Two fingers lift and swing the syringe clamp of a laboratory pump by this knob, against a spring of 5 to 11 N. It stands on the flat top of an aluminium arm, 20 mm wide and 3 mm thick, and fastens to an M4 steel stud that rises 7.3 mm above that face, 6.5 mm from the arm's rear end. Tightening it also clamps the arm. It may rise at most 20 mm above the arm, and it is wiped with a damp cloth. At 1,200 a year there is no money for a mould.

Without a mould, a small round part comes from rod on the lathe. Black acetal turns cleanly, feels warm to the fingers and takes no harm from water.

The head is 15.5 mm across on a 10.5 mm stem. That leaves a 2.5 mm ledge all round for the fingertips to pull on, with 9.3 mm of height below it. The top is domed by 0.7 mm, the edges are rounded to 0.8 mm, and the whole knob is 14 mm high.

A thread cut straight into acetal would creep under the clamping load. The stem is therefore drilled 5 mm wide and 9 mm deep for a brass M4 insert 8 mm long, which takes the whole stud. Around it, 2.75 mm of plastic is left.

The part in build123d (millimetres):

```python
"""Clamp knob."""

import math
from build123d import *

LEAD_IN = 0.3  # chamfer at the mouth of a bore
DRILL_POINT = 140
KNOB_D, KNOB_HEAD, KNOB_STEM_D, KNOB_H, KNOB_R, KNOB_CROWN = 15.5, 4, 10.5, 13.3, 0.8, 0.7
INSERT_D = 5
KNOB_DRILL_L = 9


def bore(d, depth, lead_in=0.0, point=False):
    """A hole from z = 0 along +z, with its lead-in and the cone of its drill."""
    r = d / 2
    tip = r / math.tan(math.radians(DRILL_POINT / 2)) if point else 0
    mouth = [(r + lead_in, 0), (r, lead_in)] if lead_in else [(r, 0)]
    with BuildPart(mode=Mode.PRIVATE) as hole:
        with BuildSketch(Plane.XZ):
            Polygon((0, 0), *mouth, (r, depth), (0, depth + tip), align=None)
        revolve(axis=Axis.Z)
    return hole.part


def knob_profile():
    """Half of the knob's section, with its domed top; sketch y is its axis."""
    with BuildSketch(mode=Mode.PRIVATE) as profile:
        with BuildLine():
            Polyline((0, KNOB_H + KNOB_CROWN), (0, 0), (KNOB_STEM_D / 2, 0), (KNOB_STEM_D / 2, KNOB_H - KNOB_HEAD), (KNOB_D / 2, KNOB_H - KNOB_HEAD), (KNOB_D / 2, KNOB_H))
            TangentArc((0, KNOB_H + KNOB_CROWN), (KNOB_D / 2, KNOB_H), tangent=(1, 0))
        make_face()
        fillet(profile.vertices().filter_by(lambda v: v.X > KNOB_R and v.Y > KNOB_R), KNOB_R)
    return profile.sketch


with BuildPart() as knob:
    with BuildSketch(Plane.XZ):
        add(knob_profile())
    revolve(axis=Axis.Z)
    add(bore(INSERT_D, KNOB_DRILL_L, LEAD_IN, point=True), mode=Mode.SUBTRACT)

result = knob.part
```
